Beside a laser cutter's bed, an energy chain 250 mm wide and 55 mm high glides in a row of troughs; design the length where the lines enter, 40 a year. From its front end, centre line and underside, brackets below offer M6 nuts at 25 and 1,249 mm, 85 mm either side, and the next trough starts at 2,448. A bundle 140 mm wide comes up from the floor and crosses the trough's bottom between 340 and 440 mm, curving forward. A gas and water manifold stands inside, with M5 screws at 616 mm, 100 mm outboard and 30 mm inboard; its supplies come from below, between those screws. The chain slides at a height of 57 mm on a deck, held through the outer wall by M5 screws at 256 and 1,456 mm, 28 mm up. Chain and lines weigh about 6 kg/m.

The trough guides the chain, carries little weight and lets lines in from below. One folded channel of 2 mm DC01 does all three, laser-cut with its openings before bending.

- Inside width is 255 mm, so the walls guide the 250 mm chain with 5 mm of play.
- Walls are 120 mm high. The chain's top runs at 57 + 55 = 112 mm, so it is guided over its full height.
- Length is 2,447 mm, which leaves 1 mm to the next trough.
- The cable opening runs from 220 to 480 mm and is 220 mm wide, with 20 mm corners. That leaves at least 40 mm all round the curving bundle.
- A 40 x 90 mm opening lies between the manifold's screws for its supplies.
- The manifold gets self-clinching M5 nuts, as the underside is hard to reach. The bracket and deck screws get plain clearance holes.

CAD program (build123d, mm):

```python
"""Inlet trough. The cables come up into it from the floor, and the gas and water supplies reach the manifold from below."""

import math
from itertools import product as pairs
from build123d import *

FAR = (0, 1, 0)
UP = (0, 0, 1)
CLEAR = {3: 3.4, 4: 4.5, 5: 5.5, 6: 6.6, 8: 9, 10: 11, 12: 13.5, 20: 22}
NUT_HOLE = {4: 5.4, 5: 6.4, 6: 8.7}
SHEET = 2


def grid(xs, ys, zs):
    return list(pairs(xs, ys, zs))


TROUGH_X = 1400
TROUGH_H = 120
ARM_PITCH, TROUGH_SCREWS = 1224, grid((25, 1249), (-85, 85), [0])
GLIDE_X, GLIDE_L, GLIDE_SCREW_XS, GLIDE_SCREW_Z = 8410, 2380, (590, 1790), 28
Y_CHAIN = (250, 55, 100, 200)
TROUGH_W, TROUGH_BEND = Y_CHAIN[0] + 5 + 2 * SHEET, 3  # its walls guide the gliding run
INLET_X = 350
MANIFOLD_X = 9330
MANIFOLD_SCREWS = grid([30], (-100, 30), [0])


def about(size, middle=0):
    return middle - size / 2, middle + size / 2


def pegs(d, spots, way, length, mode=Mode.ADD):
    """A cylinder from each spot along way."""
    with Locations(*[Plane(origin=spot, z_dir=way) for spot in spots]):
        Cylinder(d / 2, length, align=(Align.CENTER, Align.CENTER, Align.MIN), mode=mode)


def holes(d, spots, way, depth):
    pegs(d, spots, way, depth, Mode.SUBTRACT)


def outline(corners):
    """A face through corners (u, v), or (u, v, radius) where they are rounded."""
    points, edges, ends = [Vector(*corner[:2]) for corner in corners], [], []
    for k, corner in enumerate(corners):
        here, radius = points[k], corner[2] if len(corner) > 2 else 0
        back, on = (points[k - 1] - here).normalized(), (points[(k + 1) % len(points)] - here).normalized()
        half = math.radians(back.get_angle(on)) / 2
        setback = radius / math.tan(half) if radius else 0
        ends.append((here + back * setback, here + (back + on).normalized() * (radius / math.sin(half) - radius) if radius else None, here + on * setback))
    for (start, middle, end), following in zip(ends, ends[1:] + ends[:1]):
        if middle is not None:
            edges.append(Edge.make_three_point_arc(start, middle, end))
        if (following[0] - end).length > 1e-6:
            edges.append(Edge.make_line(end, following[0]))
    return Face(Wire(edges))


def prism(plane, face, length, mode=Mode.ADD):
    extrude(plane * face, length, dir=plane.z_dir, mode=mode)


def strip(path, t, radius=None):
    """The section of a bent strip whose metal lies left of the path; the inner radius is one thickness unless given."""
    radius, points = radius or t, [Vector(*point) for point in path]
    ways = [(b - a).normalized() for a, b in zip(points, points[1:])]
    right, left = [], []
    for point, before, after in zip(points, ways[:1] + ways, ways + ways[-1:]):
        turn, mitre = before.cross(after).Z, (before + after).normalized()
        other = point + Vector(-mitre.Y, mitre.X) * (t / mitre.dot(after))
        radii = (0, 0) if abs(turn) < 1e-9 else (radius + t, radius) if turn > 0 else (radius, radius + t)
        right.append((point.X, point.Y, radii[0]))
        left.append((other.X, other.Y, radii[1]))
    return outline(right + left[::-1])


def rectangle(us, vs):
    """Corners whose edges 0 to 3 lie at low v, high u, high v and low u."""
    return [(us[0], vs[0]), (us[1], vs[0]), (us[1], vs[1]), (us[0], vs[1])]


def rounded(us, vs, radius):
    return outline([(*corner, radius) for corner in rectangle(us, vs)])


def end_view(x):
    """The plane (y, z) at x; it looks toward +x."""
    return Plane.YZ.offset(x)


def plan(z):
    return Plane.XY.offset(z)


def make_trough(length=2 * ARM_PITCH):
    half = TROUGH_W / 2
    with BuildPart() as trough:
        prism(end_view(0), strip([(-half, TROUGH_H), (-half, 0), (half, 0), (half, TROUGH_H)], SHEET, TROUGH_BEND), length - 1)
        holes(CLEAR[6], TROUGH_SCREWS, UP, SHEET)
    return trough.part


def glide_screws(start, length):
    """In the outer wall of a trough that starts here."""
    xs = [GLIDE_X + k * GLIDE_L + x - start for k in range(2) for x in GLIDE_SCREW_XS]
    return grid([x for x in xs if 0 < x < length], [-TROUGH_W / 2], [GLIDE_SCREW_Z])


start = TROUGH_X + 6 * ARM_PITCH
with BuildPart() as trough:
    add(make_trough())
    prism(plan(0), rounded(about(260, INLET_X), about(220), 20), SHEET, Mode.SUBTRACT)
    prism(plan(0), rounded(about(40, MANIFOLD_X - start + 30), (-80, 10), 8), SHEET, Mode.SUBTRACT)
    holes(NUT_HOLE[5], [(MANIFOLD_X - start + x, y, 0) for x, y, _ in MANIFOLD_SCREWS], UP, SHEET)
    holes(CLEAR[5], glide_screws(start, 2 * ARM_PITCH), FAR, SHEET)

result = trough.part
```
